Cover for a bench-top valve drive, slid on from the rear. It carries the cable socket but no load from valve or bracket. Dry lab, 15 to 35 °C; 2,000 a year.

From the front plate's face (z = 0, +z rearward, +y up; angles run from +x towards +y):
- Front plate: 44 mm square, to z = 10.5. It must not be pushed by the cover. Lands at its four corners stand 0.6 mm forward of z = 0 and keep the bracket off the cover's rim.
- Gearbox and motor: 42.3 mm square to z = 73.5, corners cut by 6.3 mm; one plate at z = 27 to 32.5 has corners cut by only 5.3 mm.
- Two lugs, faces at z = 77, at radius 16.2, 30° and 210°, tapped M3 for M3 × 8 pan-head screws (head Ø5.6).
- M12 socket on the axis, with a flat 5.2 mm below centre, flange inside and nut outside. Its leads need the room up to z = 82.

Outside: within 55 mm square, ending before z = 90. The sides are grained.

A deep, thin cover with grained sides and screw wells suits injection moulding in ABS. Four slides form the sides, so the outside needs no draft and the grain releases. They meet on the 7.5 mm corner chamfers, where a 0.1 mm bead marks the joint.

The core must pull out forwards, so the inside has 0.55° of draft. Walls grow from 1.5 mm at the mouth to about 2.5 mm at the rear. The cover measures 47.6 mm square and 85 mm long, and at the motor's rear end about 0.25 mm of clearance is left on each side.

The first 12.5 mm stay square to cover the front plate. The inner shoulder lies at z = 11.1, 0.6 mm behind that plate, so only the lugs locate the cover lengthwise.

Two wells, Ø6.6, sink the screw heads and seat on the lugs with 2.5 mm floors. The socket's D-shaped hole stops it turning.

The model, in FreeCAD:

```python
"""Housing."""

from math import cos, radians, sin, sqrt, tan

import FreeCAD as App
import Part
from FreeCAD import Vector

M3_CLEAR = 3.4
WIDTH, LENGTH, CORNER = 47.6, 85, 7.5
FLANGE, RAMP = 12.5, 0.3
FLANGE_R, REAR_R = 0.4, 0.8
SEAM_R = 0.1  # bead along each chamfer, where two slides of the mould meet
WALL, REAR_WALL, CORE_DRAFT, PLATE_GAP = 1.5, 2.5, 0.55, 0.6
WELL_R, WELL_D, WELL_ANGLE, WELL_DRAFT = 16.2, 6.6, 30, 1.5  # two screw wells in the rear wall
PLATE_W = 44
PLATE_T = 10.5
RING_L = 16.5
MOTOR_PLATE_AT = PLATE_T + RING_L
MOTOR_PLATE_T = 5.5
FRAME_CORNER = 6.3
FRAME_R = 2
FRONT_BELL, STACK, REAR_BELL = 10, 20, 11
MOTOR_AT = MOTOR_PLATE_AT + MOTOR_PLATE_T
STACK_AT = MOTOR_AT + FRONT_BELL
MOTOR_END_AT = STACK_AT + STACK + REAR_BELL
LUG = 3.5
WELL_AT = MOTOR_END_AT + LUG
SOCKET_D, SOCKET_FLAT, SOCKET_PLAY = 12, 5.2, 0.15  # M12 x 1, A-coded, IEC 61076-2-101
SOCKET_LEAD_IN = 0.6
ORIGIN, Z_AXIS = Vector(0, 0, 0), Vector(0, 0, 1)


def polar(r, angle):
    return r * cos(radians(angle)), r * sin(radians(angle))


def ring_of(r, count, start=0):
    return [polar(r, start + k * 360 / count) for k in range(count)]


WELLS = ring_of(WELL_R, 2, WELL_ANGLE)


def outline(points, radius=0):
    """A closed wire through the points of a convex polygon, its corners rounded."""
    if not radius:
        return Part.makePolygon(points + points[:1])
    arcs = []
    for k, point in enumerate(points):
        back = (points[k - 1] - point).normalize()
        ahead = (points[(k + 1) % len(points)] - point).normalize()
        half = back.getAngle(ahead) / 2
        inward = (back + ahead).normalize()
        reach = radius / tan(half)
        middle = point + inward * (radius / sin(half) - radius)
        arcs.append((point + back * reach, middle, point + ahead * reach))
    edges = []
    for k, (start, middle, end) in enumerate(arcs):
        edges.append(Part.Arc(start, middle, end).toShape())
        edges.append(Part.LineSegment(end, arcs[(k + 1) % len(arcs)][0]).toShape())
    return Part.Wire(edges)


def square(flats, radius, z=0):
    h = flats / 2
    return outline([Vector(h, -h, z), Vector(h, h, z), Vector(-h, h, z), Vector(-h, -h, z)], radius)


def octagon(flats, corner=None, radius=0, z=0):
    """A square with cut corners; a regular octagon if no corner is given."""
    h = flats / 2
    c = h - (corner or flats / (2 + sqrt(2)))
    corners = [(h, -c), (h, c), (c, h), (-c, h), (-h, c), (-h, -c), (-c, -h), (c, -h)]
    return outline([Vector(x, y, z) for x, y in corners], radius)


def edges_at(shape, z):
    return [e for e in shape.Edges if abs(e.CenterOfMass.z - z) < 1e-4]


def housing_skin():
    """The outside: a square flange whose corners ramp down to four long chamfers."""
    diagonal = (WIDTH - CORNER) / sqrt(2)
    body = Part.Face(octagon(WIDTH, CORNER)).extrude(Vector(0, 0, LENGTH))
    body = body.makeFillet(REAR_R, edges_at(body, LENGTH))
    flange = Part.Face(square(WIDTH, FLANGE_R)).extrude(Vector(0, 0, FLANGE + 2 * RAMP))
    beads = []
    for angle in range(45, 360, 90):
        above = Part.makeBox(WIDTH, WIDTH, WIDTH, Vector(-WIDTH / 2, -WIDTH / 2, 0))
        normal = Vector(*polar(RAMP, angle), CORNER / sqrt(2))
        above.Placement = App.Placement(
            Vector(*polar(diagonal, angle), FLANGE + RAMP), App.Rotation(Z_AXIS, normal)
        )
        flange = flange.cut(above)
        # starts on -x, so that the cylinder's seam edge lies inside the body
        bead = Part.makeCylinder(SEAM_R, LENGTH - 2 * REAR_R, Vector(-diagonal, 0, 0))
        bead.rotate(ORIGIN, Z_AXIS, angle)
        beads.append(bead)
    return body.fuse(flange).removeSplitter().multiFuse(beads).removeSplitter()


def socket_hole(play, z, length, lead_in=0):
    """The socket's D hole, narrower by lead_in all round at its far end"""
    radius, flat = SOCKET_D / 2 + play, SOCKET_FLAT + play
    if lead_in:
        hole = Part.makeCone(radius, radius - lead_in, length, Vector(0, 0, z))
    else:
        hole = Part.makeCylinder(radius, length, Vector(0, 0, z))
    hole.rotate(ORIGIN, Z_AXIS, -90)  # the seam edge goes away with the flat
    x, y = -SOCKET_D, SOCKET_D
    side = Part.makePolygon([
        Vector(x, -flat, z),
        Vector(x, y, z),
        Vector(x, y, z + length),
        Vector(x, -flat + lead_in, z + length),
        Vector(x, -flat, z),
    ])
    return hole.common(Part.Face(side).extrude(Vector(2 * SOCKET_D, 0, 0)))


def housing_room():
    """The inside: a square mouth for the front plate, then the room for gearbox and motor"""
    mouth, step = WIDTH - 2 * WALL, PLATE_T + PLATE_GAP
    end = LENGTH - REAR_WALL
    draft = step * tan(radians(CORE_DRAFT))
    front = Part.makeLoft(
        [square(mouth, WALL / 2), square(mouth - 2 * draft, WALL / 2 - draft, step)], True, True
    )
    draft = (end - step) * tan(radians(CORE_DRAFT))
    far_corner = FRAME_CORNER - (2 - sqrt(2)) * draft
    rear = Part.makeLoft(
        [
            octagon(PLATE_W, FRAME_CORNER, FRAME_R, step),
            octagon(PLATE_W - 2 * draft, far_corner, FRAME_R - draft, end),
        ],
        True,
        True,
    )
    room = front.fuse(rear).removeSplitter()
    r, height = WELL_D / 2 + WALL, LENGTH - WELL_AT
    for x, y in WELLS:
        room = room.cut(
            Part.makeCone(r, r + height * tan(radians(WELL_DRAFT)), height, Vector(x, y, WELL_AT))
        )
    room = room.makeFillet(WALL / 2, edges_at(room, end))
    lead_in = socket_hole(SOCKET_PLAY + SOCKET_LEAD_IN, end, SOCKET_LEAD_IN, SOCKET_LEAD_IN)
    return room.fuse(lead_in).removeSplitter()


def housing_openings():
    """In the rear wall: two screw wells with their holes, and the socket's D hole"""
    openings = []
    r, height = WELL_D / 2, LENGTH - WELL_AT
    for x, y in WELLS:
        openings.append(
            Part.makeCone(
                r, r + height * tan(radians(WELL_DRAFT)), height, Vector(x, y, WELL_AT + REAR_WALL)
            )
        )
        openings.append(
            Part.makeCylinder(M3_CLEAR / 2, LENGTH + REAR_WALL - WELL_AT, Vector(x, y, WELL_AT))
        )
    socket = socket_hole(SOCKET_PLAY, WELL_AT, LENGTH + REAR_WALL - WELL_AT)
    return socket.multiFuse(openings).removeSplitter()


skin, room, openings = housing_skin(), housing_room(), housing_openings()
housing = skin.cut(room).cut(openings).removeSplitter()

result = housing
Part.show(result)
```
